A lifting carrier rises 60 mm on leaning links that push it backward. This part, one per side, ties it to a fixed post so that it rises almost straight. Dimensions are in mm from the post's pivot.

- The carrier's pivot is 183.6 behind, and moves from 30 below to 30 above. It may stray 3 from the vertical.
- Both pivots: 20 mm pins in fork slots 16 wide, with 23 of room below the post's pin and 20 above the carrier's. Dry bushes 20 x 23 x 15 are in stock.
- Tension: up to 4.3 kN, when a load is set on the lowered carrier.
- A guard on the carrier crosses over the part 115 to 130 behind. Its lower edge is 20 below the datum when down.
- A motor's top is 62 below the datum, from 110 to 190 behind.
- 600 a year, for a dusty hall.

A length of 186 mm between centres makes the carrier's pivot swing equally above and below level, so it strays only 186 - 183.6 = 2.4 mm.

With the lift down, a straight link would run through the guard's lower edge. So the link dips by about 21 mm at 121 mm from the post. It then passes some 8 mm under the guard and 10 mm over the motor.

The dip turns tension into bending. 4.3 kN x 21 mm = 90 N m, which gives 75 MPa in the 15 x 22 mm waist, and 13 MPa of direct pull adds to it. S355 yields at 355, so there is room for repeated lifts.

The link is cut from 15 mm plate, which leaves 1 mm of play in the slots. Its eyes have a radius of 18 mm, clear of the forks, and are bored to 23 mm for the dry bushes, which need no grease to hold dust. A bend radius of 60 mm keeps the waist free of a sharp corner.

The part in CadQuery (millimetres):

```python
"""Restraining link."""

import math
import cadquery as cq

LINK_T = 15
LINK_R = 18
BUSH_OD = 23
STAY_L = 186
STAY_BOW = (121, -23)
BOW_R = 60


def link_outline(length, radius, waist, bow, thick):
    """Two eyes, and a waist that runs by way of the bow's point."""
    bx, by = bow
    a1 = math.atan2(by, bx)
    a2 = math.atan2(-by, length - bx)

    def beside(x, y, angle, distance):
        return (x - distance * math.sin(angle), y + distance * math.cos(angle))

    half = waist / 2
    miter = half / math.cos((a2 - a1) / 2)
    inner = beside(bx, by, (a1 + a2) / 2, miter)
    outer = beside(bx, by, (a1 + a2) / 2, -miter)

    body = (
        cq.Workplane("XY")
        .polyline([
            beside(0, 0, a1, -half),
            outer,
            beside(length, 0, a2, -half),
            beside(length, 0, a2, half),
            inner,
            beside(0, 0, a1, half),
        ])
        .close()
        .extrude(thick)
    )
    for corner, bend in ((inner, BOW_R - half), (outer, BOW_R + half)):
        body = (
            body.edges("|Z")
            .edges(cq.selectors.NearestToPointSelector((*corner, thick / 2)))
            .fillet(bend)
        )

    # each eye's seam lies inside the waist
    for x, toward in ((0, 1), (length, -1)):
        plane = cq.Plane(origin=(x, 0, 0), xDir=(toward, 0, 0), normal=(0, 0, 1))
        body = body.union(cq.Workplane(plane).circle(radius).extrude(thick))

    def at_eye(edge):
        c = edge.Center()
        return 0 < c.x < length and any(
            abs(math.hypot(c.x - x, c.y) - radius) < 0.01 for x in (0, length)
        )

    return body.edges("|Z").filter(at_eye).fillet(12)


length = STAY_L
bore = BUSH_OD
waist = 22
thick = LINK_T

result = (
    link_outline(length, LINK_R, waist, STAY_BOW, thick)
    .faces(">Z")
    .workplane(origin=(0, 0, 0))
    .pushPoints([(0, 0), (length, 0)])
    .cskHole(bore, bore + 1.2, 90)
)
```
